A portable water chiller needs a front wall, 3,000 a year, that carries its controls and electrics and unscrews with them attached. In mm, with x from its centreline seen from outside and z from the ground, it holds a snap-in controller (cut-out 71 × 29) at (-58, 337), a snap-in rocker switch (28.5 × 22) at (94, 342) and M10 lamps at (-88, 294) and (-28, 294), while a plate with the 0.4 kg power supply and the relay board stands on its back on two flat feet, x 110 to 124 each side, z 44 to 275. The base's underside at z 12 has M4 threads at x 0 and ±115, and the cover, 287.6 wide inside with its roof at 399.8, has screw holes at z 29, 196 and 363 in each side and mid-roof, all 11 behind the wall's outer face.

Controls, electrics and case screws all meet in one flat wall with folded edges, so I make it of 1.21 mm steel, punched, bent and powder coated. The controller and the switch get plain rectangular cut-outs, in which their own snaps hold. The lamp holes are 10.4 mm, of which 0.2 mm is room for the powder. Nothing is cut through the face below the lamps, so the feet of the electrics plate can be spot welded to an unbroken back, and no screw heads show in front. Flanges 20 mm deep on all four edges stiffen the sheet. Those at the sides and top have M4 threads in drawn collars. They measure 287.2 mm across, which leaves 0.4 mm in the cover for the coating. The bottom flange lies under the base and has clearance holes, so once the cover is off and the wires to the rest are parted, three screws from below free the wall with everything on it.

The model, in build123d:

```python
"""Front panel, seen from outside: x to the right of its centreline, y up from the ground (the brief's z), outer face at z 0, flanges toward -z."""

from build123d import *

WIDTH = 290
TOP = 401
T = 1.21  # all sheet steel; the inside radius of bends is the same
FLANGE = 20
COLLAR = 1.2
COATS = 0.2  # room for the powder on two faces
FOOT_H = 12
BOTTOM = FOOT_H - T
INNER = WIDTH / 2 - T - COATS
SCREW_IN, SCREW_ZS = 11, (29, 196, 363)  # cover screws in the panels
PANEL_XS = (-115, 0, 115)  # screws from below, so that the panel comes off with its controls and electrics
CONTROL_X, CONTROL_Z, CONTROL_CUT = -58, 337, (71, 29)  # x as seen from the front
LAMP_XS, LAMP_Z = (CONTROL_X - 30, CONTROL_X + 30), 294
SWITCH_X, SWITCH_Z, SWITCH_CUT = 94, 342, (28.5, 22)
CUT = Mode.SUBTRACT


def facing(point, way):
    return Plane(point, z_dir=way).location


def rod(d, z0, z1, at=((0, 0),), mode=Mode.ADD):
    with Locations(*[(x, y, (z0 + z1) / 2) for x, y in at]):
        Cylinder(d / 2, abs(z1 - z0), mode=mode)


def slab(w, h, z0, z1, at=((0, 0),), mode=Mode.ADD):
    with Locations(*[(x, y, (z0 + z1) / 2) for x, y in at]):
        Box(w, h, abs(z1 - z0), mode=mode)


def folded(plane, length, *midline):
    """Bent sheet, reaching half its length to each side of the plane."""
    with BuildPart() as sheet:
        with BuildSketch(plane):
            with BuildLine():
                FilletPolyline(*midline, radius=1.5 * T)
            trace(line_width=T)
        extrude(amount=length / 2, both=True)
    return sheet.part


def collars(d, places):
    """Extruded and tapped holes; each place lies on the sheet's outer face and looks away from it."""
    with Locations(*places):
        rod(d + T, 0, -T - COLLAR)
        rod(d, 0, -T - COLLAR, mode=CUT)


def blank_panel():
    x, low, high = INNER - T / 2, BOTTOM + T / 2, TOP - 1.5 * T
    with BuildPart() as panel:
        add(folded(Plane.XZ.offset(-(low + high) / 2), high - low - 3 * T, (-x, -FLANGE), (-x, -T / 2), (x, -T / 2), (x, -FLANGE)))
        add(folded(Plane.YZ, 2 * x - 3 * T, (low, -FLANGE), (low, -T / 2), (high, -T / 2), (high, -FLANGE)))
        collars(4, [facing((s * INNER, z, -SCREW_IN), (s, 0, 0)) for s in (-1, 1) for z in SCREW_ZS] + [facing((0, TOP - T, -SCREW_IN), (0, 1, 0))])
        with Locations(*[facing((at, BOTTOM, -SCREW_IN), (0, 1, 0)) for at in PANEL_XS]):
            rod(4.5, 0, T, mode=CUT)
    return panel.part


with BuildPart() as panel:
    add(blank_panel())
    slab(*CONTROL_CUT, 0, -T, [(CONTROL_X, CONTROL_Z)], CUT)
    slab(*SWITCH_CUT, 0, -T, [(SWITCH_X, SWITCH_Z)], CUT)
    rod(10.2 + COATS, 0, -T, [(x, LAMP_Z) for x in LAMP_XS], CUT)

result = panel.part
```
